Please design the hooked blade of a pair of bypass shears. It holds the stem while a cutting blade slices past underneath. 100,000 a year.

Datum: pivot axis, x toward the tips, blades meeting in z = 0, your blade above.

- Pivot: a 6.9 mm round shoulder, 2.1 mm high, on which you turn. A 12.5 mm washer lies on top, its height set by a nut.
- Cutting edge when shut, which you must cover: (12, -9.1), (26, -11.1), (40, -7.9), (50, -3.5), point at (56, 0).
- Handle: plastic, 12 mm thick, centred on z = 0, on the +y side, from a slanted front between (-12, 1) and (-6, 16) back to x = -127. It must grip your blade.
- Spring: along y at x = -22, 9 mm outside, 7.2 mm inside, seated at y = 9.
- Shut stop: with the shears latched shut, the other lever's steel face lies inside the spring, 0.3 mm short of y = 0. A squeeze turns that lever 1.5° further, and there it must meet you.

The hand presses 300 N at x = -90. Expect sap and rain, with daily oil.

The blade has to cradle a stem, turn freely and carry the hand's force, so one hardened piece of C45 does all three. It is blanked from 3 mm strip, cranked, hardened and ground to 2.9 mm, then blackened.

The concave edge keeps a 1.5 mm square land, and is relieved above it. The running face leans 0.05 mm toward the cutting blade between x = 10 and 58, to keep the edges close. The pivot hole is reamed to 7 mm, for 0.1 mm of play.

The tang is cranked by 1.4 mm, into the middle of the handle, and runs to x = -98, past the point where the hand presses. Two 3.6 mm holes let plastic through to lock it. A peg, 5 mm wide at its root, reaches into the spring as the shut stop and takes 300 × 90 / 22 = 1,230 N.

Beside the peg the tang is 8.9 mm deep: 300 × 75 / (3 × 8.9² / 6) = 570 MPa, which hardened steel can carry.

The part in FreeCAD (millimetres):

```python
"""Counter blade."""

import FreeCAD as App
import Part
from FreeCAD import Vector
from math import atan2, cos, radians, sin, tan


def behind(reach, angle):
    """The point so far behind the pivot and so many degrees toward the upper handle."""
    return -reach * cos(radians(angle)), reach * sin(radians(angle))


SQUEEZE = 1.5
SPRING_X = -22
PEG_ROOT, PEG_TIP, PEG_R = 5, 4.4, 0.8  # each tang has a steel peg; the two meet inside the spring as the shut stop
SLOT_X, SLOT_Y, SLOT_R = -15.8, 9.8, 1.8  # the tang is cut back round the spring's pocket
PEG = [(SPRING_X - PEG_ROOT / 2, SLOT_Y, SLOT_R),
       *[(x, -x * tan(radians(SQUEEZE / 2)), PEG_R) for x in (SPRING_X - PEG_TIP / 2, SPRING_X + PEG_TIP / 2)],
       (SPRING_X + PEG_ROOT / 2, SLOT_Y, SLOT_R)]
HOOK_STRIP = 3
FACE_STOCK = 0.1
HOOK_T = HOOK_STRIP - FACE_STOCK
GROUND_X = -12  # the running faces are ground ahead of this
CRANK_X, CRANK_END, CRANK_R = -13, -18.5, 6  # each tang is cranked into the middle of its handle
TANG = [(-8, 15.5, 4), (-28, 24, 8), (-41, 19, 20), (-98, 19.3, 2.5), (-98, 13.6, 2.5), (-72, 13, 150), (-41, 7.8, 10),
        (-32, 7, 2), (-29, SLOT_Y, 2), *PEG, (SLOT_X, SLOT_Y, SLOT_R)]  # carries the hand's force along the grip
TANG_HOLES, TANG_HOLE_D = [(-33, 14.8), (-41.3, 13.4)], 3.6  # key the handle to the tang
LUG_SLANT = 2.5  # the counter blade's lug closes the gap ahead of the spring, and stays clear of the other lever
HOOK_LUG = [(SLOT_X, SLOT_X * tan(radians(LUG_SLANT)), 1.2), (*behind(10.3, -LUG_SLANT), 1.2)]
HOOK_BACK = [(-8.3, -8.3, 9), (-0.5, -11, 2), (10.5, -15.3, 38), (40.5, -15.3, 58)]
HOOK_EDGE = [(62.3, 3, 1.3), (28.7, -8.7, 41), (10.5, -5.8, 12), (7.3, 4.3, 6)]
HOOK = [(-5, 15.5, 1.5), *TANG, *HOOK_LUG, *HOOK_BACK, *HOOK_EDGE]
HOOK_CHAMFER = 0.8
HOOK_BEVEL, HOOK_LAND = 60, 1.5  # relieved above a square edge
SET_FROM, SET_TO, SET = 10, 58, 0.05  # the hook's face leans into the blade, so that the edges stay close where they cross
PIVOT_D = 7


def corner_arcs(corners):
    """Start, middle and end of the arc at each corner between the first and the last."""
    arcs = []
    for before, (x, y, r), after in zip(corners, corners[1:], corners[2:]):
        corner = Vector(x, y, 0)
        back = (Vector(*before[:2], 0) - corner).normalize()
        ahead = (Vector(*after[:2], 0) - corner).normalize()
        half = back.getAngle(ahead) / 2
        arcs.append((corner + back * (r / tan(half)),
                     corner + (back + ahead).normalize() * (r / sin(half) - r),
                     corner + ahead * (r / tan(half))))
    return arcs


def outline(corners):
    """A closed outline through (x, y, radius) corners."""
    arcs = corner_arcs([corners[-1], *corners, corners[0]])
    edges = []
    at = arcs[-1][2]
    for start, middle, end in arcs:
        edges += [Part.LineSegment(at, start).toShape(), Part.Arc(start, middle, end).toShape()]
        at = end
    return Part.Wire(edges)


def stretch(corners, z):
    """Part of an outline, which runs out straight to its first and last corner."""
    edges = []
    at = Vector(*corners[0][:2], 0)
    for start, middle, end in corner_arcs(corners):
        edges += [Part.LineSegment(at, start).toShape(), Part.Arc(start, middle, end).toShape()]
        at = end
    edges.append(Part.LineSegment(at, Vector(*corners[-1][:2], 0)).toShape())
    return Part.Wire(edges).translated(Vector(0, 0, z))


def hook_top():
    """The straight top of the counter blade's boss, carried on past both its ends."""
    start, end = Vector(*HOOK[-1][:2], 0), Vector(*HOOK[0][:2], 0)
    past = (end - start).normalize() * 2
    return [tuple(start - past), tuple(end + past)]


def bevel(corners, z, angle, height):
    """What the wheel takes off along an edge that has the metal on its left."""
    run = height / tan(radians(angle))
    start = Vector(*corners[0][:2], z)
    along = Vector(*corners[1][:2], z) - start
    left = Vector(0, 0, 1).cross(along).normalize()
    points = [start + left * x + Vector(0, 0, y)
              for x, y in [(-run / 10, -height / 10), (run, height), (-run / 10, height)]]
    profile = Part.makePolygon([*points, points[0]])
    return stretch(corners, z).makePipeShell([profile], True, False)


def slab(wire, half):
    """A solid that reaches equally far to both sides of a flat outline."""
    return Part.Face(wire).translated(Vector(0, 0, -half)).extrude(Vector(0, 0, 2 * half))


def side_slab(wire):
    """A slab whose outline is drawn as seen from the side, with its y upward."""
    return slab(wire, 30).rotated(Vector(0, 0, 0), Vector(1, 0, 0), 90)


def crank(strip):
    """The strip seen from the side, as it is bent, before its underside is ground to z = 0."""
    half = strip / 2
    middle = half - FACE_STOCK
    shift = half * tan(atan2(middle, CRANK_X - CRANK_END) / 2)
    return outline([
        (70, middle + half, 1),
        (CRANK_X - shift, middle + half, CRANK_R + half),
        (CRANK_END - shift, half, CRANK_R - half),
        (-110, half, 1),
        (-110, -half, 1),
        (CRANK_END + shift, -half, CRANK_R + half),
        (CRANK_X + shift, middle - half, CRANK_R - half),
        (70, middle - half, 1),
    ])


# A blank that is cranked, and ground on its underside
blank = slab(outline(HOOK), HOOK_STRIP)
for x, y, d in [*[(x, y, TANG_HOLE_D) for x, y in TANG_HOLES], (0, 0, PIVOT_D)]:
    blank = blank.cut(Part.makeCylinder(d / 2, 4 * HOOK_STRIP, Vector(x, y, -2 * HOOK_STRIP)))
blank = blank.common(side_slab(crank(HOOK_STRIP)))
ground = side_slab(Part.makePolygon([
    Vector(x, y, 0)
    for x, y in [(GROUND_X, -1), (SET_TO, -1), (SET_TO, -SET), (SET_FROM, 0), (GROUND_X, 0), (GROUND_X, -1)]
]))

result = (
    blank
    .cut(ground)
    .cut(bevel(HOOK_EDGE, HOOK_LAND, HOOK_BEVEL, HOOK_T))
    .cut(bevel(hook_top(), HOOK_T - HOOK_CHAMFER, 45, HOOK_T))
    .removeSplitter()
)
Part.show(result)
```
